- Function: holds the support bearing of a robot's wrist in one cheek of the fork.
- Cheek: 6 mm thick, bored 62 H7. Its outer face is the datum. Four M3 threads on a 69 mm circle, at 0, 90, 180 and 270°.
- Bearing: 6805-2RS, sealed on both sides, 37 mm outside, 7 mm wide, lying from 1 to 8 mm inside the datum. Its inner ring is pressed on a turning stub, which goes on outward with 24.6 mm diameter.
- The wrist is located sideways at the other cheek, so this outer ring has to stay free to shift a little.
- Inside the fork, turning screw heads begin 12 mm from the datum.
- Outside, a belt runs 6 mm from the datum and a pulley 42 mm across begins at 4 mm.
- Radial load 650 N. Dry and dusty.
- Make 300 a year.

The bearing lies deeper than the cheek is thick, so the cheek alone can't hold it. A turned sleeve with a flange can: its spigot, 61.98 mm across, is 9 mm long and reaches 3 mm past the cheek, still 3 mm short of the turning screw heads.

Seat and spigot are turned in one chucking, because any error between them would tilt the wrist's axis. The seat is 37.01 mm, which lets the outer ring slide. Its shoulder stands 0.5 mm off the bearing, so the two cheeks never squeeze the wrist between them.

The shoulder's opening is 33 mm. It covers the edge of the outer ring and leaves 4.2 mm round the stub. The flange is 76 mm across for the screw circle and only 3 mm thick, so low screw heads stay clear of the belt.

In 6061-T6 the load is no concern: 650 N over 37 × 7 mm is 2.5 MPa.

The part in build123d (millimetres):

```python
"""Bearing cap."""

import math
from collections import namedtuple
from build123d import *

LEAD_IN = 0.5
DRILL_POINT = 140
SEAL_LEAD_IN = (20, 2)  # degrees, length: at a bore that an O-ring is pushed into
PITCH = {3: 0.5, 4: 0.7, 5: 0.8, 6: 1, 8: 1.25, 10: 1.5}
CLEAR = {3: 3.4, 4: 4.5, 5: 5.5, 6: 6.6, 8: 9, 10: 11, 16: 17.5}


def ring(pcd, count, start=0, centre=(0, 0)):
    """Evenly spaced points on a pitch circle."""
    return [polar(pcd / 2, start + 360 * k / count, centre) for k in range(count)]


def polar(radius, angle, centre=(0, 0)):
    return centre[0] + radius * math.cos(math.radians(angle)), centre[1] + radius * math.sin(math.radians(angle))


BEARINGS = {"688": (8, 10.6, 11, 16, 5), "698": (8, 11.5, 12, 19, 6), "608": (8, 12.5, 13, 22, 7),
            "6805": (25, 28.8, 29.3, 37, 7), "6810": (50, 55, 55.4, 65, 7)}  # ring diameters, width
SEATS = {size: rings[3] + 0.01 for size, rings in BEARINGS.items()}
BEARING_CAP = [(SEATS["6805"] / 2, -9, -0.5), (30.99, -9, -0.5), (30.99, 0), (38, 0), (38, 3, -0.5), (16.5, 3, -0.3), (16.5, -0.5), (SEATS["6805"] / 2, -0.5)]
BEARING_CAP_SCREWS = ring(69, 4, 0)
WAYS = {"+X": (1, 0, 0), "-X": (-1, 0, 0), "+Y": (0, 1, 0), "-Y": (0, -1, 0), "+Z": (0, 0, 1), "-Z": (0, 0, -1)}


def seat(way, level, at=(0, 0)):
    """The plane that looks along way; level lies on that axis, at on the two others."""
    origin = list(at[:2])
    origin.insert("XYZ".index(way[1]), level)
    return Plane(tuple(origin), x_dir=(0, 1, 0) if way[1] == "X" else (1, 0, 0), z_dir=WAYS[way])


def seats(way, level, points):
    return [seat(way, level, at) for at in points]


def corners(field):
    """A field as a contour."""
    u0, u1, v0, v1, r = field
    return [(u0 + r, v0 + r, r), (u1 - r, v0 + r, r), (u1 - r, v1 - r, r), (u0 + r, v1 - r, r)]


def contour(circles, inset=0):
    """The face inside a row of circles and their common tangents."""
    circles = [(Vector(u, v), r - inset) for u, v, r in circles]
    tangents = []
    for (a, ra), (b, rb) in zip(circles, circles[1:] + circles[:1]):
        outward = (b - a).normalized().rotate(Axis.Z, -math.degrees(math.acos((ra - rb) / (b - a).length)))
        tangents.append((a + outward * ra, b + outward * rb))
    edges = []
    for (p, q), (onward, _) in zip(tangents, tangents[1:] + tangents[:1]):
        edges += [Edge.make_line(p, q), Edge.make_tangent_arc(q, q - p, onward)]
    return Face(Wire(edges))


def chamfered(profile):
    """A profile with its chamfers as corners of their own."""
    points = []
    for before, (r, z, *edge), after in zip(profile[-1:] + profile[:-1], profile, profile[1:] + profile[:1]):
        if edge and edge[0] < 0:
            for other in (before, after):
                share = -edge[0] / math.dist(other[:2], (r, z))
                points.append((r + (other[0] - r) * share, z + (other[1] - z) * share))
        else:
            points.append((r, z, *edge))
    return points


def turned(profile, plane=Plane.XY):
    """A profile revolved about the axis of a plane."""
    points = chamfered(profile)
    with BuildPart() as part:
        with BuildSketch(Plane.XZ) as sketch:
            Polygon(*[p[:2] for p in points], align=None)
            for r, z, radius in (p for p in points if len(p) == 3):
                fillet(sketch.vertices().sort_by_distance((r, z, 0))[0], radius)
        revolve(axis=Axis.Z)
    return plane.location * part.part.solid()


def tube(bore, outside, z0, z1):
    """The profile of a plain ring."""
    return [(bore / 2, z0), (outside / 2, z0), (outside / 2, z1), (bore / 2, z1)]


def prism(circles, plane, height, taper=0, edge=0, inset=0):
    """A contour raised from a plane, with draft and a rounded far edge."""
    with BuildPart() as part:
        extrude(contour(circles, inset), abs(height), dir=(0, 0, 1), taper=taper)
        if edge:
            fillet(part.faces().sort_by(Axis.Z)[-1].edges(), edge)
    solid = part.part.solid()
    return plane.location * (solid if height > 0 else solid.mirror(Plane.XY))


Drilled = namedtuple("Drilled", "planes d depth counterbore", defaults=[None])
Tapped = namedtuple("Tapped", "planes d depth pitch", defaults=[None])
Reamed = namedtuple("Reamed", "planes d depth")
Spotfaced = namedtuple("Spotfaced", "planes d depth")
Slot = namedtuple("Slot", "plane length width depth")
Bored = namedtuple("Bored", "plane steps fits cored eased")
Pocket = namedtuple("Pocket", "plane size radius depth cored")
Faced = namedtuple("Faced", "plane size height spigot", defaults=[8, 0])


def pilot_hole(cut):
    """Diameter and full depth of the drill that opens a hole."""
    if isinstance(cut, Tapped):
        pitch = cut.pitch or PITCH[cut.d]
        return round(cut.d - pitch + 0.01, 1), cut.depth + 2 * pitch
    return (round(cut.d - 0.2, 1), cut.depth + 1) if isinstance(cut, Reamed) else (cut.d, cut.depth + 0.5)


def drill_tip(d):
    return d / 2 / math.tan(math.radians(DRILL_POINT / 2))


def hole_profile(cut):
    if isinstance(cut, Spotfaced):
        return tube(0, cut.d, -cut.depth, 1)
    d, depth = pilot_hole(cut)
    wide, deep = (cut.counterbore or (d, 0)) if isinstance(cut, Drilled) else (cut.d, cut.depth)
    step = [(wide / 2, -deep), (d / 2, -deep)] if deep else []
    return [(0, 1), (wide / 2, 1), *step, (d / 2, -depth), (0, -depth - drill_tip(d))]


def bore_profile(cut):
    points, top = [], 0
    for d, depth in cut.steps:
        angle, length = SEAL_LEAD_IN if d in cut.eased else (45, LEAD_IN)
        points += [(d / 2 + round(length * math.tan(math.radians(angle)), 3), -top), (d / 2, -top - length)] if d in cut.fits else [(d / 2, -top)]
        points.append((d / 2, -depth))
        top = depth
    return [(0, 1), (points[0][0], 1), *points, (0, -top)]


def machine(cuts):
    """Takes machined features out of the part that is being built."""
    for cut in cuts:
        if isinstance(cut, Bored):
            add(turned(bore_profile(cut), cut.plane), mode=Mode.SUBTRACT)
        elif isinstance(cut, Pocket):
            u, v = cut.size
            add(prism(corners((-u / 2, u / 2, -v / 2, v / 2, cut.radius)), cut.plane.offset(-cut.depth), cut.depth + 1), mode=Mode.SUBTRACT)
        elif isinstance(cut, Slot):
            ends = [(side * (cut.length - cut.width) / 2, 0, cut.width / 2) for side in (-1, 1)]
            add(prism(ends, cut.plane.offset(-cut.depth), cut.depth + 1), mode=Mode.SUBTRACT)
        elif isinstance(cut, Faced) and isinstance(cut.size, tuple):
            extrude(Face.make_rect(*cut.size, cut.plane), cut.height, dir=cut.plane.z_dir, mode=Mode.SUBTRACT)
        elif isinstance(cut, Faced):
            r, h = cut.spigot / 2, cut.height
            inside = [(r - LEAD_IN - 1, h + 1), (r, h - LEAD_IN), (r, 0)] if r else [(0, h + 1), (0, 0)]
            add(turned([(cut.size / 2, 0), (cut.size / 2, h + 1), *inside], cut.plane), mode=Mode.SUBTRACT)
        else:
            hole = turned(hole_profile(cut))
            with Locations(*cut.planes):
                add(hole, mode=Mode.SUBTRACT)


def top_of(profile):
    return max(point[1] for point in profile)


def flange_holes(profile, points, screw, thickness=None, counterbore=None):
    """Clearance holes through a flange that lies on z = 0."""
    thickness = thickness or top_of(profile)
    return Drilled(seats("+Z", thickness, points), CLEAR[screw], thickness, counterbore)


BEARING_CAP_CUTS = [flange_holes(BEARING_CAP, BEARING_CAP_SCREWS, 3)]
profile = BEARING_CAP
cuts = BEARING_CAP_CUTS

with BuildPart() as part:
    with BuildSketch(Plane.XZ):
        Polygon(*chamfered(profile), align=None)
    revolve(axis=Axis.Z)
    machine(cuts)

result = part.part
```
